An encoder rides on a motor shaft in bearings of its own. This part only has to stop its base from turning, while the shaft's end moves up to 0.2 mm along its axis as the motor warms.

All fixings lie in one plane, at radius 57 mm from the axis. The base offers two M3 threads, at 112.5° and 292.5°. The motor's bracket offers two M4 screws on 8 mm sleeves, at 22.5° and 202.5°. On the bracket's side the encoder must be adjustable by 3° each way, then locked.

The base is 104 mm across and the cover leaves 145. The bracket may reach 110 °C, and as little of its heat as possible should cross. Bearing drag is small. One per motor, 4,000 a year.

Stiff against turning but soft along the shaft means a thin flat ring fixed at four points in turn. I cut it by laser from spring-hard 301 strip, 0.3 mm thick; it needs no bending.

The ring is 6 mm wide at radius 57, outside the encoder's base. Base and bracket fixings alternate, which leaves four arms about 78 mm long. As straight beams they give 4 × 12EI/L³ = 0.26 N/mm, so 0.2 mm of shaft movement loads the encoder's bearings by less than 0.1 N. Against turning, the arms work in their plane, where they are 6 mm deep.

Each arm has a section of only 1.8 mm², in a steel that conducts heat poorly. All four pass about 0.0015 W/K.

The M3 holes sit in 9 mm pads. The M4 slots are 4.5 mm wide, curved about the axis and long enough for 3° each way.

The model, in CadQuery:

```python
"""Leaf spring. A tether without preload, stiff against turning and soft along the shaft. Its slots trim the commutation, and little heat crosses it."""

import math

import cadquery as cq

LEAF_R, LEAF_W, LEAF_T, LEAF_PAD, LEAF_ANGLE, LEAF_SLOT, LEAF_SWING = 57, 6, 0.3, 9, 22.5, 4.5, 6
M3_CLEAR = 3.2


def arc_slot(width, angle):
    """A round-ended slot along the leaf's circle, centred on the angle."""
    c, s = math.cos(math.radians(LEAF_SWING / 2)), math.sin(math.radians(LEAF_SWING / 2))
    inner, outer = LEAF_R - width / 2, LEAF_R + width / 2
    tip_x, tip_y = LEAF_R * c - width / 2 * s, LEAF_R * s + width / 2 * c
    return (
        cq.Workplane("XY")
        .moveTo(inner * c, -inner * s)
        .threePointArc((inner, 0), (inner * c, inner * s))
        .threePointArc((tip_x, tip_y), (outer * c, outer * s))
        .threePointArc((outer, 0), (outer * c, -outer * s))
        .threePointArc((tip_x, -tip_y), (inner * c, -inner * s))
        .close()
        .extrude(LEAF_T)
        .rotate((0, 0, 0), (0, 0, 1), angle)
    )


pad_centres = cq.Workplane("XY").polarArray(LEAF_R, LEAF_ANGLE + 90, 360, 2)

part = (
    cq.Workplane("XY")
    .circle(LEAF_R + LEAF_W / 2)
    .circle(LEAF_R - LEAF_W / 2)
    .extrude(LEAF_T)
    .union(pad_centres.circle(LEAF_PAD / 2).extrude(LEAF_T))
    .cut(pad_centres.circle(M3_CLEAR / 2).extrude(LEAF_T))
)
for angle in (LEAF_ANGLE, LEAF_ANGLE + 180):
    part = part.union(arc_slot(LEAF_PAD, angle)).cut(arc_slot(LEAF_SLOT, angle))

result = part
```
